Mains, gas and air enter a mobile welding machine here. The part is the main shell of the housing on the deck's end.

Datum: the middle of the front face, at deck level.
- Deck: its edge lies 8 mm behind the face; M6 threads 88 mm either side, 108 and 150 mm back.
- Mains socket: centre 17 mm left, 61 mm up; body 34 × 72 mm, M4 screws on 32 × 92 mm.
- Two M12 hose fittings: 76 mm left, 47 and 83 mm up.
- Earth: an M6 stud, welded inside the face 50 mm right and 61 mm up, takes a lead from the mains socket.
- Separate side walls, a partition between mains and hoses, and a rear frame 90 mm back are joined in to close the live room.
- A cable cover, 211 mm wide and 173 mm high inside, is lowered over it.
- A foot on the plug: 500 N down, 114 mm in front of the face. A pull on the cable: 500 N forward.
- 100 a year.

A foot on the plug tips the housing over the deck's edge with 500 N × 122 mm = 61 N m, so the hold-down has to reach well back. I fold top, face and floor from one 3 mm sheet of S235 and let the floor run on to 164 mm as a foot. The rear screws then see about 145 N each. Just behind the housing, the floor, taken without help from the walls, carries some 21 N m over 206 × 3² / 6 = 309 mm³, or 68 N/mm².

Folding keeps face and floor in one piece, with no weld where the load turns the corner. The shell is 206 mm wide and 122 mm high, which leaves the cable cover 5 mm of play in width.

The socket's M4 threads are clinch nuts, as 3 mm is thin for a thread. The deck holes are 7.5 mm, to take up the scatter of bending. It is welded to its walls and its earth stud, then powder-coated with the stud masked, as the earth lead needs bare metal.

The part in build123d (millimetres):

```python
"""Inlet box. Top, face and floor in one sheet; the floor runs on behind as the foot. Walls and back are welded in all round.
The origin is the middle of the front face, 61 above the deck; seen from the front, x points right, y down and z back."""

from build123d import *

UP, DOWN = Location(), Rot(180, 0, 0)
TO_Y = Rot(-90, 0, 0)
CUT = Mode.SUBTRACT
CLINCH = {4: (7.9, 5.4), 5: (8.7, 6.4)}  # self-clinching nut: body, shank
SKIRT_T = 3
DECK_TOP = 430
INLET_BOX, INLET_BOX_X, INLET_BOX_Y, INLET_X = (206, 122, 90), -123, -1268, -140
INLET_FOOT = 164


def listed(at):
    return list(at) if isinstance(at, (list, tuple)) else [at]


def corners(dx, dy, at=UP):
    return [at * Pos(i * dx / 2, j * dy / 2, 0) for i in (-1, 1) for j in (-1, 1)]


def raised(places, height):
    return [p * Pos(0, 0, height) for p in listed(places)]


def within(frames, places):
    return [f * p for f in listed(frames) for p in listed(places)]


def placed(shape, at, mode):
    with Locations(*listed(at)):
        add(shape, mode=mode)


def rod(d, z0, z1, at=UP, mode=Mode.ADD):
    with Locations(*raised(at, (z0 + z1) / 2)):
        Cylinder(d / 2, abs(z1 - z0), mode=mode)


def prism(sketch, z0, z1, at=UP, mode=Mode.ADD):
    with BuildPart() as solid:
        extrude(Pos(0, 0, z0) * sketch, amount=z1 - z0, dir=(0, 0, 1))
    placed(solid.part, at, mode)


def drilled(places, d, depth):
    rod(d, -depth, 0, places, CUT)


def outline(*points):
    """A polygon; a corner given as (x, y, radius) is rounded."""
    if sum(a[0] * b[1] - a[1] * b[0] for a, b in zip(points, points[1:] + points[:1])) < 0:
        points = points[::-1]
    with BuildSketch() as sketch:
        Polygon(*[p[:2] for p in points], align=None)
        for x, y, radius in [p for p in points if len(p) > 2 and p[2]]:
            fillet(sketch.vertices().sort_by_distance((x, y, 0))[0], radius)
    return sketch.sketch


def oblong(x0, x1, y0, y1, radius=0):
    return outline((x0, y0, radius), (x1, y0, radius), (x1, y1, radius), (x0, y1, radius))


def centred(w, h, radius=0):
    return oblong(-w / 2, w / 2, -h / 2, h / 2, radius)


def folded(points, t, radius=None):
    """The section of a sheet with square bends. The points follow one face; the metal lies to their left."""
    radius = radius or t
    ways = [(Vector(*b) - Vector(*a)).normalized() for a, b in zip(points, points[1:])]
    lefts = [Vector(-w.Y, w.X) * t for w in ways]
    near, far = [points[0]], [tuple(Vector(*points[0]) + lefts[0])[:2]]
    for point, a, b, left_a, left_b in zip(points[1:], ways, ways[1:], lefts, lefts[1:]):
        turns_left = a.cross(b).Z > 0
        near.append((*point, radius + t * turns_left))
        far.append((*tuple(Vector(*point) + left_a + left_b)[:2], radius + t * (not turns_left)))
    return outline(*near, points[-1], tuple(Vector(*points[-1]) + lefts[-1])[:2], *far[::-1])


ACROSS = Plane.YZ.location  # a sketch's x and y become the part's y and z
INLET_FACE = Pos(INLET_BOX_X, INLET_BOX_Y, DECK_TOP + INLET_BOX[1] / 2) * TO_Y
INLET_BOX_SCREWS = [Pos(INLET_BOX_X + x, INLET_BOX_Y + y, DECK_TOP + SKIRT_T) for x in (-88, 88) for y in (INLET_BOX[2] + 18, INLET_FOOT - 14)]
INLET = Pos(INLET_X - INLET_BOX_X, 0, 0) * DOWN
HOSE_INLETS = [Pos(-76, y, 0) * DOWN for y in (-22, 14)]  # gas and air
INLET_SCREWS = corners(32, 92, INLET * Pos(0, 0, 4))

wide, high, deep = INLET_BOX
with BuildPart() as box:
    prism(folded([(-high / 2, deep), (-high / 2, 0), (high / 2, 0), (high / 2, INLET_FOOT)], SKIRT_T), -wide / 2, wide / 2, ACROSS)
    prism(centred(35, 76, 3), -SKIRT_T, 0, INLET, CUT)
    drilled(raised(INLET_SCREWS, -4), CLINCH[4][1], SKIRT_T)
    drilled(within(INLET_FACE.inverse(), INLET_BOX_SCREWS), 7.5, SKIRT_T)  # wide, to take up the play of bending
    drilled(HOSE_INLETS, 12.5, SKIRT_T)

result = box.part
```
